- This joint ties a counterbalance's rod to a robot's aluminium link arm. Up to 37 kN pulls across it while the arm swings.
- Datum: the middle of the rod's eye, along the joint's axis.
- Eye: a spherical bearing whose inner ring is 25 wide with a bore of 35. The ring must be held still, so that only the ball surface moves.
- Near side of the fork: bore 45, from −133 to −25. A recess of 63 mm opens outward from −133.
- Far side: bore 35, from +28 to +43, with an M12 thread on the axis behind it.
- A loose spacer, 15.5 long, fills the gap between ring and far side.
- It goes in and comes out from the near side only.
- 400 a year.

Everything enters from one side, so the pin is stepped: 44.98 in the near bore, 34.99 through the eye and into the far bore. The step lies at −12.5, right against the ring. An M12 screw runs through a 13 mm bore along the pin and clamps step, ring, spacer and far side together. The ring then can't creep.

The head, 62 across and 4 thick, stops 0.5 mm short of the recess's floor. If it touched, the ring would stay loose.

Between the fork's faces the pin sees 37 kN × 25 × 28 / 53 = 489 Nm. The bored 35 mm section has 4130 mm³, so the stress is 118 MPa. 42CrMo4 has ample reserve there. The pin is turned, drilled and tapped, induction-hardened, ground to its fits and blackened. It is 179 long.

The head lies sunk in the recess with 0.5 mm round it, so no claw gets behind it, and the 13 mm bore has no thread. With a plain face the pin couldn't be drawn out again. The head's face therefore has two M8 threads for a puller, 16 deep and opposite each other on a 30 mm circle, just clear of the M12 screw's head. The hardening starts 25 mm from that face, so that the 3.5 mm of steel between each thread and the shank's surface stay tough. Whoever draws the pin first sets a spacer round the rod and swings the arm slowly toward upright, which lets the rod in, until the spacer holds the eye against the counterbalance's pull and the pin is free of it. The arm is propped there before the pin is drawn.

The part in CadQuery (millimetres):

```python
"""Link pin. Carries the counterbalance's eye in the link arm. z runs from the head's outer face toward the far side; the eye's middle lies at z = 137.5."""

import cadquery as cq

SLIDE = 0.02  # play: of a bearing's standing ring, or a ground pin
BALANCE_Y = -223
PIN_D = 35
PIN_SHANK_D = 45
EYE_W = 25
HORN_FACE = -366
PIN_Y = HORN_FACE + 5.5  # the link pin's head stays clear of its seat: the screw clamps the eye's ring between the pin's shoulder and a spacer
PULLER_D, PULLER_CORE, PULLER_DEEP, PULLER_R = 8, 6.8, 16, 15  # two M8 threads in the link pin's head, by which it is drawn out; the shank is hardened from z = 25 on

head = cq.Workplane("XY").circle(62 / 2).extrude(4).edges("%CIRCLE").chamfer(1)
shank = (
    cq.Workplane("XY")
    .circle((PIN_SHANK_D - SLIDE) / 2)
    .extrude(BALANCE_Y - EYE_W / 2 - PIN_Y)
    .faces(">Z").edges().chamfer(1)
)
nose = (
    cq.Workplane("XY")
    .circle((PIN_D - SLIDE / 2) / 2)
    .extrude(179)
    .faces(">Z").edges().chamfer(1)
)

pin = head.union(shank).union(nose)
pin = pin.faces(">Z").workplane(origin=(0, 0, 0)).hole(13)
pin = pin.edges("%CIRCLE").edges(cq.selectors.RadiusNthSelector(0)).chamfer(1)

# each thread, and its core drilled 3 deeper
pin = (
    pin.faces("<Z").workplane(origin=(0, 0, 0))
    .pushPoints([(-PULLER_R, 0), (PULLER_R, 0)])
    .hole(PULLER_D, PULLER_DEEP)
    .pushPoints([(-PULLER_R, 0), (PULLER_R, 0)])
    .hole(PULLER_CORE, PULLER_DEEP + 3)
)

result = pin
```
